We need a cover for the live terminals round a drone's power hub, at up to 75.6 V. Heights are from the deck it stands on.

The terminals and their lugs lie between 62 and 116 mm from the centre. Inside them a round cap, 128 mm across, ends at height 24. On it sits a flight controller, 90 x 62 mm, that must stay free. Lead pairs leave along eight rays, 45 degrees apart: 11 mm leads at 0 and 180 degrees, 4 mm at 90 and 270, 8 mm between. Each lead runs 16 mm beside its ray: plus on the clockwise side, resting at height 14, minus on the other, at 20.

Tapping screws, 3.5 mm, rise through the deck at x = 115.5 and -115.5, y = 47.8 and -47.8. For repairs the cover must come out through a 200 x 320 mm hatch above, with the leads in place. The hatch is centred over the hub, its 200 mm side along x, in an upper deck whose underside is at height 62. 100 hubs a year.

A full ring round these terminals is 244 mm across and would not pass a 200 mm hatch. I split it into two equal halves of 244 x 122 mm, which makes 200 a year of one part.

Each half is a 2 mm shell in printed PA12, 35 mm high. The outer wall, at 122 mm radius, ends 5 mm above the deck. The inner wall, at 58 mm, comes down to 0.2 mm above the cap and closes the gap there. The controller's corners reach 54.6 mm, so they stay free.

Eight slots in the outer wall let the leads out, each 1 mm wider than its lead. They are open at the bottom, so that no terminal need be undone, and water doesn't collect in them.

The hatch settles where the ring is split and where the wall ends. Split along x, both ends of each half would reach 22 mm under the upper deck beside the hatch. There a cover 35 mm high can rise only 27 mm, and the top of the 11 mm minus lead is at 31, so a wall that stood on the deck would be 4 mm short. I therefore split the ring along y and leave 5 mm under the outer wall, too low for a finger. A lift of 27 mm then brings the wall's edge to 32, above every lead. Only the middle of each half is still under the upper deck, so the half tilts up at its split side, which takes the inner wall over the controller, and draws out through the hatch.

Two 9 mm bosses outside the wall take the screws from below, in 2.8 mm pilots 13 mm deep. They reach down to the deck and carry the half; if its split side sags by 0.2 mm, the inner wall rests on the cap.

CAD program (CadQuery, mm):

```python
"""Bus cover. Half of the ring that shuts in the lugs and terminals. It comes out through the hatch, and its slots open downward."""

import math
import cadquery as cq

PILOT = 2.8
PAD_T = 8
BUS_T = 2
BUS_LUG = (84, 16)
BUS_ZS = (12, 18)
BUS_CAP_T = 4
FC_Z = BUS_ZS[1] + BUS_T + BUS_CAP_T + PAD_T
COVER_R, COVER_BORE, COVER_H, COVER_WALL, COVER_SCREW = 122, 58, 35, 2, (125, 22.5)
COVER_GAP = 5  # under the outer wall, which can rise 27 mm and must clear leads 31 mm high


def polar(radius, angle):
    return radius * math.cos(math.radians(angle)), radius * math.sin(math.radians(angle))


def four(x, y):
    return [(x, y), (-x, y), (-x, -y), (x, -y)]


COVER_SCREWS = four(*polar(*COVER_SCREW))
BUS_LEADS = (11, 8, 4, 8) * 2  # the diameter of the lead at each lug

w, cap = COVER_WALL, FC_Z - PAD_T + 0.2
section = [(COVER_BORE, cap), (COVER_BORE, COVER_H), (COVER_R - 1, COVER_H), (COVER_R, COVER_H - 1), (COVER_R, COVER_GAP), (COVER_R - w, COVER_GAP), (COVER_R - w, COVER_H - w), (COVER_BORE + w, COVER_H - w), (COVER_BORE + w, cap)]
cover = cq.Workplane("YZ").polyline(section).close().revolve(180, (0, 0, 0), (0, 1, 0))  # split along y, the hatch's long side

screws = cq.Workplane("XY").pushPoints(COVER_SCREWS[1:3])
cover = cover.union(screws.circle(4.5).extrude(15))
cover = cover.cut(screws.circle(PILOT / 2).extrude(13))

for side, z in zip((-1, 1), BUS_ZS):
    for k, d in enumerate(BUS_LEADS):
        slot = (
            cq.Workplane("XY")
            .transformed(rotate=(0, 0, 45 * k))
            .center(COVER_R - w, side * BUS_LUG[1])
            .box(10, d + 1, z + BUS_T + d + 1, centered=(True, True, False))
        )
        cover = cover.cut(slot)

result = cover
```
